A propeller shaft runs in two 6004 bearings inside an oil-filled housing. I need the piece that keeps their inner rings apart.

The shaft is 20.01 mm at the bearings, and the inner rings are about 27 mm across their shoulders. The gap between them is 16 mm. The outer rings are spaced separately by a ring with a 35 mm bore, and oil must be free to move between the two. The stack is clamped by an M8 screw in the shaft's end, about 10 kN. Speed is 990 rpm. Twelve are needed a year.

This piece only carries compression, but its end faces set how squarely the inner rings sit, so I turn it from stainless 316 and keep the ends parallel.

The bore is 20.05 mm, which slides over the 20.01 mm journal without rocking. The length is 16 mm. An outside diameter of 25 mm stays within the 27 mm shoulders, so it touches only the inner rings, and leaves 5 mm all round for oil inside the outer spacer.

Both outer edges have 0.5 mm chamfers. The end face is then 24 mm across. The inner rings' bore corners are rounded by up to 1 mm, so they may bear only from 22 mm outward. That leaves about 72 mm², so 10 kN gives 138 MPa, below the 200 MPa or so at which 316 yields.

CAD program (build123d, mm):

```python
"""Sleeve."""

from functools import cache
from build123d import *

BEARING_ID = 20
SLEEVE_D = 25
SLEEVE_L = 16
UP = (Align.CENTER, Align.CENTER, Align.MIN)
CUT = Mode.SUBTRACT


def rod(d, z0, z1, mode=Mode.ADD):
    with Locations((0, 0, min(z0, z1))):
        Cylinder(d / 2, abs(z1 - z0), align=UP, mode=mode)


@cache
def make_sleeve():
    """Between the inner rings."""
    with BuildPart() as sleeve:
        rod(SLEEVE_D, 0, -SLEEVE_L)
        chamfer(sleeve.edges().filter_by(GeomType.CIRCLE), 0.5)
        rod(BEARING_ID + 0.05, 0, -SLEEVE_L, CUT)
    return sleeve.part


result = make_sleeve()
```
